Front closure of a robot's wrist, through which the turning gripper comes out. Datum: the wrist's front face at x = 0, x forward along the roll axis; mm.

- Wrist face: 84 wide, 104 high, M3 threads at (±35, ±44).
- A gear flange, 74 across, stands out of it. With its screw heads it reaches x = 10.
- The gripper's shaft is 64 across from x = 14 on. A lip seal, 64 × 70 × 3, has to run on it.
- A magnetic ring on the shaft lies at x = 11 to 14. Its reader, a ring 75 outside and 3 thick, must be held round it and fixed. The reader's lead comes out of a pocket in the wrist's face, 35 to 48 above the roll axis.
- The gripper turns endlessly; its body starts at x = 25.
- Rain, hosing and knocks against door frames.
- 100 a year.

The piece is a shallow box over the gear, with a seal in its front. I mill it from 6061-T6, from both faces.

It is 17.5 mm deep: 14.5 mm of hollow, which clears the gear's screws and takes the reader, and a 3 mm front wall. That wall is as thick as the seal is wide, so the seal presses into a through bore of 69.98 mm. A sharp edge there would shave the seal's rubber, which measures up to 70.35 mm before it is pressed in. So the bore's front has a lead-in 0.7 mm deep at 20 degrees, which opens to 70.49 mm and leaves 2.3 mm to hold the seal. The reader is glued to the wall's back and so sits at x = 11.5 to 14.5, round its ring. The gripper's body stays 7.5 mm away.

The hollow is 76 mm wide, which gives the gear flange and the reader room, and leaves side walls of 4 mm. It is 96 mm high, so that the reader's lead passes over the gear flange. Its corners are cut off so that solid metal stays round the four M3 screws. Their heads sit in counterbores 3.5 mm deep, out of the way of knocks, and the front edge is chamfered. The rim and the metal round the screws are set on the wrist's face with a film of sealant, which keeps water out of that joint.

The part in OpenSCAD (millimetres):

```openscad
// Wrist nose. Here x runs forward from the wrist's pitch axis, so the wrist's front face, x = 0 in the brief, lies at x = 122.5.

$fn = 96;

WRIST_W = 84;
WRIST_H = 104;
WRIST_SEAT = 122.5;
WRIST_NOSE = 140;
WRIST_NOSE_SCREWS = [for (a = [-35, 35], b = [-44, 44]) [a, b]];
ROLL_SEAL = [64, 70, 3];
ROLL_SEAL_LEAD = [0.7, 20];  // depth and angle; its mouth is wider than the free seal, 70.35 at most
TIGHT = 0.02;
CLEAR = 3.4;   // M3
SINK_D = 6.5;  // M3 head
SINK = 3.5;
CORNER = 1;
BEVEL = 0.8;
POCKET_R = 6.5;
WALL = 3;
eps = 0.01;

bore = ROLL_SEAL[1] - TIGHT;
deep = ROLL_SEAL_LEAD[0];
angle = ROLL_SEAL_LEAD[1];
mouth = bore + 2 * deep * tan(angle);

// The modules below are drawn with z forward, x and y across.

// A block with rounded corners and a chamfered front rim.
module block() {
    hull()
        for (x = [-1, 1], y = [-1, 1])
            translate([x * (WRIST_W / 2 - CORNER), y * (WRIST_H / 2 - CORNER), 0]) {
                translate([0, 0, WRIST_SEAT])
                    cylinder(r = CORNER, h = WRIST_NOSE - WRIST_SEAT - BEVEL);
                translate([0, 0, WRIST_NOSE - BEVEL])
                    cylinder(r1 = CORNER, r2 = CORNER - BEVEL, h = BEVEL);
            }
}

module pocket() {
    translate([0, 0, WRIST_SEAT - eps])
        linear_extrude(WRIST_NOSE - WALL - WRIST_SEAT + eps)
            offset(r = POCKET_R) offset(delta = -POCKET_R)
                polygon([[38, 30], [22, 48], [-22, 48], [-38, 30],
                         [-38, -30], [-22, -48], [22, -48], [38, -30]]);
}

// The seal goes in from the front.
module seal_bore() {
    translate([0, 0, WRIST_NOSE])
        rotate_extrude($fn = 256)
            polygon([
                [0, -ROLL_SEAL[2] - eps],
                [bore / 2, -ROLL_SEAL[2] - eps],
                [bore / 2, -deep],
                [mouth / 2, 0],
                [mouth / 2, eps],
                [0, eps]
            ]);
}

module counterbored() {
    translate([0, 0, WRIST_SEAT - eps])
        cylinder(d = CLEAR, h = WRIST_NOSE - WRIST_SEAT + 2 * eps);
    translate([0, 0, WRIST_NOSE - SINK])
        cylinder(d = SINK_D, h = SINK + eps);
}

module nose() {
    rotate([90, 0, 90])
        difference() {
            block();
            pocket();
            seal_bore();
            for (spot = WRIST_NOSE_SCREWS)
                translate(spot) counterbored();
        }
}

nose();
```
